- Closes the rear of a spring can that helps lift a robot's arm, and holds the bar that guides the piston inside.
- Datum: the can's rear face, z into the can.
- Can: 334 outside, mouth 298 across and 8 deep, eight M8 threads on a 316 circle, first at 22.5°.
- Guide bar: on the axis, foot 28.05 across from z = -8 to z = 30, with an M8 thread in its end.
- The bar carries 600 N sideways, 215 beyond its foot.
- The piston comes as near as z = 47.
- In service the piston's rod holds the springs' push, so none of it reaches the lid. For repair, the lid must let a fitter push the piston forward against 15.6 kN or more, at a radius of 110.
- The can must breathe. Outdoor-grade sealing is not needed.
- 400 a year.

In normal work the springs do not load this lid; the guide bar does. So the plate can be thin and the centre must be deep. A casting gives both in one piece. I use ductile iron, parted at the flange and without a core.

The plate is 10 mm thick, and a low spigot centres it in the can's mouth. The spigot has only 0.1 mm of play there, which a casting cannot hold, so the spigot and the flange's inner face must be turned, in one clamping with the bar's bore. The model draws them finished, and its casting still lacks the metal for this turning. In the middle a 60 mm boss rises 30 mm. The bar is pressed 38 mm deep with 0.05 mm of interference, and an M8 screw from outside holds it. The side load makes about 140 Nm at the middle of that fit, which is 6 × 140,000 / (28 × 38²) = 21 MPa at its ends.

Two M12 threads on a 220 mm circle run through small bosses, for 16 mm of thread. Left open, they vent the can. For repair, screws in them push the piston forward, with at least 7.8 kN on each. Once the rod is unpinned, the lid and its eight M8 screws hold back the springs, and whoever undoes those screws lets the lid fly off with 15.6 kN or more behind it. Nothing in the lid's shape warns of this, so it carries a self-adhesive polyester label of 80 × 40 mm on its outer face: springs under load, open only in a press. The label goes on after painting, centred 110 mm from the axis and a quarter turn from the M12 threads, where the face is flat and no screw head covers it.

The model, in build123d:

```python
"""Balancer lid."""

import math
from collections import namedtuple
from functools import cache
from build123d import *

DRAFT = 1.1
LEAD_IN = 0.8
PITCH = {3: 0.5, 4: 0.7, 5: 0.8, 6: 1, 8: 1.25, 10: 1.5, 12: 1.75, 16: 2, 20: 2.5}
CLEARANCE = {3: 3.4, 4: 4.5, 5: 5.5, 6: 6.6, 8: 9, 10: 11, 12: 13.5, 16: 17.5, 20: 24}
COUNTERBORE = {5: 10, 6: 11, 8: 15, 10: 18, 12: 20}
CAN_D = 334
CAN_MOUTH = 298
JACK_CIRCLE = 220
GUIDE_D = 28
GUIDE_FOOT = 38
LID_THICK, LID_BOSS, LID_BOSS_HIGH = 10, 60, 30


def polar(radius, angle, centre=(0, 0)):
    return centre[0] + radius * math.cos(math.radians(angle)), centre[1] + radius * math.sin(math.radians(angle))


def circle_of(d, count, start=0, centre=(0, 0)):
    return [polar(d / 2, start + 360 * k / count, centre) for k in range(count)]


def up(x, y, z):
    return Plane((x, y, z), (1, 0, 0), (0, 0, 1))


def down(x, y, z):
    return Plane((x, y, z), (1, 0, 0), (0, 0, -1))


def rounded(corners):
    """A face from corners (u, v) or (u, v, radius)."""
    with BuildSketch() as sketch:
        Polygon(*[c[:2] for c in corners], align=None)
        for u, v, radius in (c for c in corners if len(c) > 2):
            fillet(sketch.vertices().sort_by_distance((u, v, 0))[0], radius)
    return sketch.sketch


def belt(circles, inset=0):
    """A face whose outline runs anticlockwise round circles (u, v, radius); a negative radius is a hollow."""
    circles, spans = [(u, v, r - inset) for u, v, r in circles], []
    for (u0, v0, r0), (u1, v1, r1) in zip(circles, circles[1:] + circles[:1]):
        out = math.degrees(math.atan2(v1 - v0, u1 - u0) - math.acos((r0 - r1) / math.hypot(u1 - u0, v1 - v0)))
        spans.append((polar(r0, out, (u0, v0)), polar(r1, out, (u1, v1)), out))
    with BuildSketch() as sketch:
        with BuildLine():
            for (u, v, r), before, after in zip(circles, spans[-1:] + spans, spans):
                turn = (after[2] - before[2]) % 360 - 360 * (r < 0)
                ThreePointArc(before[1], polar(r, before[2] + turn / 2, (u, v)), after[0])
                Line(after[0], after[1])
        make_face()
    return sketch.sketch


def slab(outline, face, thick, edge=0):
    """The outline laid on the face and extruded along its normal, with rounded edges."""
    with BuildPart() as part:
        extrude(face * outline, thick, dir=face.z_dir)
        if edge:
            fillet(part.edges(), edge)
    return part.part


def lean(high, angle=DRAFT):
    """How far a drafted wall of this height leans in."""
    return high * math.tan(math.radians(angle))


def turned(profile, face=Plane.XY):
    """A solid of revolution about the face's normal, from corners (diameter, height) or (diameter, height, radius)."""
    with BuildPart() as part:
        revolve(face * (Plane.XZ * rounded([(c[0] / 2, *c[1:]) for c in profile])), Axis(face.origin, face.z_dir))
    return part.part


def boss(face, d, high, edge=0):
    """A disc with draft."""
    top = d - 2 * lean(high)
    return turned([(0, 0), (d, 0), (top, high, edge) if edge else (top, high), (0, high)], face)


Facing = namedtuple("Facing", "face outer inner", defaults=[0])  # a ring, or the rectangle outer = (u0, v0, u1, v1)
Bore = namedtuple("Bore", "face steps through", defaults=[False])  # steps (diameter, depth), each with a lead-in
Holes = namedtuple("Holes", "face spots kind d depth pitch head sink point", defaults=[0, 0, 0, 0])
Notches = namedtuple("Notches", "face ends wide high")  # screw pockets that open to the rim, each from its hole outward


def tapped(face, spots, m, depth, pitch=None):
    return Holes(face, spots, "tap", m, depth, pitch or PITCH[m])


def drilled(face, spots, m, depth, sink=0):
    """Clearance holes for screws of size m, counterbored by sink."""
    return Holes(face, spots, "drill", CLEARANCE[m], depth, 0, COUNTERBORE[m] if sink else 0, sink)


def drill_depth(holes):
    return holes.depth + {"tap": 3 * holes.pitch, "ream": 2, "drill": 0}[holes.kind]


def cutters(features):
    """The solids that bores and holes take away."""
    solids = []
    for f in features:
        if isinstance(f, Bore):
            profile, top = [(0, 0)], 0
            for d, depth in f.steps:
                profile += [(d + 2 * LEAD_IN, -top), (d, -top - LEAD_IN), (d, -depth)]
                top = depth
            solids.append(turned(profile + [(0, -top)], f.face))
        elif isinstance(f, Notches):
            solids += [slab(belt([(*inner, f.wide / 2), (*outer, f.wide / 2)]), f.face, f.high + 1) for inner, outer in f.ends]
        elif isinstance(f, Holes):
            mouth = [(0, 0), (f.head, 0), (f.head, -f.sink), (f.d, -f.sink)] if f.sink else [(0, 0), (f.d, 0)]
            core = f.d - f.pitch if f.kind == "tap" else f.d - 0.08
            tip = [(core, -f.depth), (core, -drill_depth(f))] if f.kind != "drill" else []
            hole = turned(mouth + [(f.d, -f.depth)] + tip + [(0, -drill_depth(f) - f.point)])
            solids += [f.face.location * Pos(u, v) * hole for u, v in f.spots]
    return solids


LID_SPOTS = circle_of(316, 8, 22.5)


@cache
def balancer_lid_casting():
    with BuildPart() as lid:
        add(turned([(0, LID_BOSS_HIGH), (LID_BOSS - 4, LID_BOSS_HIGH), (LID_BOSS, 6, 8), (110, 6, 8), (150, 0, 20), (CAN_MOUTH - 22, 0, 4), (CAN_MOUTH - 18, 7), (CAN_MOUTH - 0.1, 7), (CAN_MOUTH - 0.1, 0), (CAN_D, 0), (CAN_D - 2 * lean(LID_THICK), -LID_THICK, 3),
                    (130, -LID_THICK, 6), (120, -LID_THICK - 6, 3), (0, -LID_THICK - 6)]))
        add([boss(up(u, v, -1), 30, 7, 2) for u, v in LID_JACKS.spots])
    return lid.part


# With the rod unpinned, the screws in these holes hold back the springs; a label on the outer face, not drawn, warns of it
LID_HOLES = drilled(down(0, 0, -LID_THICK), LID_SPOTS, 8, LID_THICK + 1)
LID_JACKS = tapped(down(0, 0, -LID_THICK), circle_of(JACK_CIRCLE, 2, 90), 12, LID_THICK + 7)
GUIDE_SEAT, GUIDE_SCREW = up(0, 0, LID_BOSS_HIGH), drilled(down(0, 0, -LID_THICK - 6), [(0, 0)], 8, LID_THICK + 7 + LID_BOSS_HIGH - GUIDE_FOOT)
BALANCER_LID_FEATURES = [Facing(GUIDE_SEAT, LID_BOSS - 4), Bore(GUIDE_SEAT, [(GUIDE_D, GUIDE_FOOT)]), GUIDE_SCREW, LID_HOLES, LID_JACKS]
blank = balancer_lid_casting()
features = BALANCER_LID_FEATURES

with BuildPart() as part:
    add(blank)
    add(cutters(features), mode=Mode.SUBTRACT)

result = part.part
```
